On each side of a step-climbing robot, two parallel cheeks 22.2 mm apart carry the pins of both legs and their actuators. We need one cheek that serves in all four places, forty a year. In mm aft and up from the rocker's axis, it sits on a 52 mm hub, which holds the inner cheek by four M5 screws on a 64 mm circle at 45°; it takes 12 mm leg pins at (-55, 0) and (55, 0), and 8 mm actuator pins at (12, 66) and (46, 62). One actuator points forward and 7° down, the other aft and 22° down. As the legs swing, the first turns about its pin between 7° up and 21° down, the other between 2° and 41° down. Their gearboxes are wider than the gap between the cheeks, begin 14 mm from the pins and reach 17 mm below the actuators' lines. Each actuator pushes with up to 2.5 kN, shared by the two cheeks.

Five pin and hub seats must match between two cheeks, and forty flat parts a year don't warrant milling the outline. So 8 mm 6061 plate is laser cut with the hub's seat left small, and all the holes are then finished in one set-up on the mill.

The outline follows the pins: 38 mm radius round the hub, 18 mm at the leg pins and 11 mm at the actuator pins. Between hub and actuator pins it is cut back in two hollows, of 7 and 14 mm radius, for the gearboxes.

That leaves a neck 27 mm wide for the actuators' load. Half an actuator's push, 1250 N, acts up to 30 mm from its middle, with the rear leg right down: 1250 x 30 / (8 x 27²/6) = 39 MPa, well within 6061-T6.

The M5 threads are used only in the inner cheek. They stay in the outer one so that all four are the same part.

The part in CadQuery (millimetres):

```python
"""Rocker plate."""

import math
import cadquery as cq

LEG_PIVOT_Y = 55  # leg pivots before and behind the rocker axis
FRONT_LIFT, REAR_LIFT = ((12, 66), 7, 190, (-27, 20)), ((46, 62), 22, 186, (-24, 20))
LEG_HUB_R = 18
LEG_PIN, LINK_PIN = (14.96, 11.97, 7.5, (8, 17.5)), (9.96, 7.97, 3.5, (5, 13))  # journal, spigot, spigot length, thread and its depth
ROCKER_T, ROCKER_BOSS_R, EYE_R = 8, 38, 11
ROCKER_HUB_D = 51.96
ROCKER_PCD = 64
LEAD_IN = 0.5


def belt(circles):
    """A closed outline that runs anticlockwise round circles (x, y, radius), on their tangents; a negative radius is an inside corner."""
    runs = []
    for (x0, y0, r0), (x1, y1, r1) in zip(circles, circles[1:] + circles[:1]):
        way = math.hypot(x1 - x0, y1 - y0)
        out = math.atan2(y1 - y0, x1 - x0) - math.acos((r0 - r1) / way)
        c, s = math.cos(out), math.sin(out)
        runs.append(((x0 + r0 * c, y0 + r0 * s), (x1 + r1 * c, y1 + r1 * s)))
    outline = cq.Workplane("XY").moveTo(*runs[0][0])
    for (_, end), (onward, _) in zip(runs, runs[1:] + runs[:1]):
        outline = outline.lineTo(*end).tangentArcPoint(onward, relative=False)
    return outline.close()


ROCKER_SEAT = round(ROCKER_HUB_D)
LEG_PIVOTS = [(-LEG_PIVOT_Y, 0), (LEG_PIVOT_Y, 0)]
ANCHORS = [FRONT_LIFT[0], REAR_LIFT[0]]
SEATS = {"hub seat": (ROCKER_SEAT, [(0, 0)]), "leg pin seat": (round(LEG_PIN[1]), LEG_PIVOTS), "link pin seat": (round(LINK_PIN[1]), ANCHORS)}


def rocker_outline():
    """A beam for the legs' pivots, with a tower for the actuators' anchors that is cut back round their gearboxes."""
    boss, (front, rear), (front_eye, rear_eye) = (0, 0, ROCKER_BOSS_R), [(*pivot, LEG_HUB_R) for pivot in LEG_PIVOTS], [(*anchor, EYE_R) for anchor in ANCHORS]
    return belt([front, boss, rear, (50, 36, -14), rear_eye, front_eye, (3, 47, -7), boss])


plate = rocker_outline().extrude(ROCKER_T)

# seats, each with a lead-in chamfer at the top
for diameter, centres in SEATS.values():
    plate = (
        plate.faces(">Z").workplane(origin=(0, 0, 0))
        .pushPoints(centres)
        .cskHole(diameter, diameter + 2 * LEAD_IN, 90)
    )

# M5 screws
result = (
    plate.faces(">Z").workplane(origin=(0, 0, 0))
    .polarArray(ROCKER_PCD / 2, 45, 360, 4)
    .hole(5)
)
```
